Each of a crusher's three swinging crushing faces turns on a fixed axle 79.7 mm in diameter. The part wanted is the barrel that joins the face's five ribs and runs on that axle. The ribs are 40 mm thick and centred at 0, ±348 and ±670 mm from the machine's centre plane; fixed bosses on the side walls face each other at ±705 mm. Two bronze bushes, 80 mm in bore, 90 mm outside and 80 mm long, go between barrel and axle. Tramp iron can load the axle with 125 kN while the face swings up to 16°. Yearly quantity: 300.

A barrel 1408 mm long leaves 1 mm to the boss at each end. It is turned from S355 hollow bar, which welds well to the ribs and saves boring 1.4 m out of the solid.

The bushes sit at the very ends, from 624 to 704 mm. The outer ribs, from 650 to 690 mm, then stand right over them and pass their load straight into the bushes. Even with all 125 kN on one bush the pressure is 125,000 / (80 x 80) = 20 MPa.

The outside is 130 mm, so 20 mm of steel surrounds each 90 mm bush seat. Between the seats the bore is 86 mm, and the axle touches only bronze. A 1 mm chamfer at each mouth helps the bushes in.

The seats are bored only after the ribs are welded on. The outer ribs' welds lie right over them and can pull finished seats in and out of line by a tenth of a millimetre or more, while a 90 mm H7 seat for a pressed bush allows 0.035 mm. So the barrel goes to the welder with its 86 mm bore right through, which leaves 2 mm all round to bore away; both seats and their chamfers are then bored in line. The model shows the barrel after that boring.

The model, in build123d:

```python
"""Apron tube."""

from build123d import *

WALL_IN = 740
TUBE_D = 130
TUBE_BORE = 86
BOSS_T = 35
TUBE_L = 2 * (WALL_IN - BOSS_T - 1)
APRON_BUSH = (90, 80)  # ISO 4379: outside, length


def outline(corners):
    """A face through corners (u, v) or (u, v, radius)."""
    points = [c[:2] for c in corners]
    if sum(a[0] * b[1] - b[0] * a[1] for a, b in zip(points, points[1:] + points[:1])) < 0:
        points.reverse()
    with BuildSketch() as face:
        Polygon(*points, align=None)
        for u, v, *radius in corners:
            if any(radius):
                fillet(face.vertices().sort_by_distance((u, v, 0))[0], radius[0])
    return face.sketch


def spun(profile):
    """A turned piece about z, from its half section (r, z)."""
    section = outline(profile)
    with BuildPart() as piece:
        with BuildSketch(Plane.XZ):
            add(section)
        revolve(axis=Axis.Z)
    return piece.part


# Shown finished: the seats and their chamfers are bored in line after the ribs are welded on; until then TUBE_BORE runs right through.
seat, end = APRON_BUSH[0] / 2, TUBE_L / 2
half = [(TUBE_BORE / 2, end - APRON_BUSH[1]), (seat, end - APRON_BUSH[1]), (seat, end - 1), (seat + 1, end), (TUBE_D / 2, end)]

result = spun(half + [(r, -z) for r, z in half[::-1]])
```
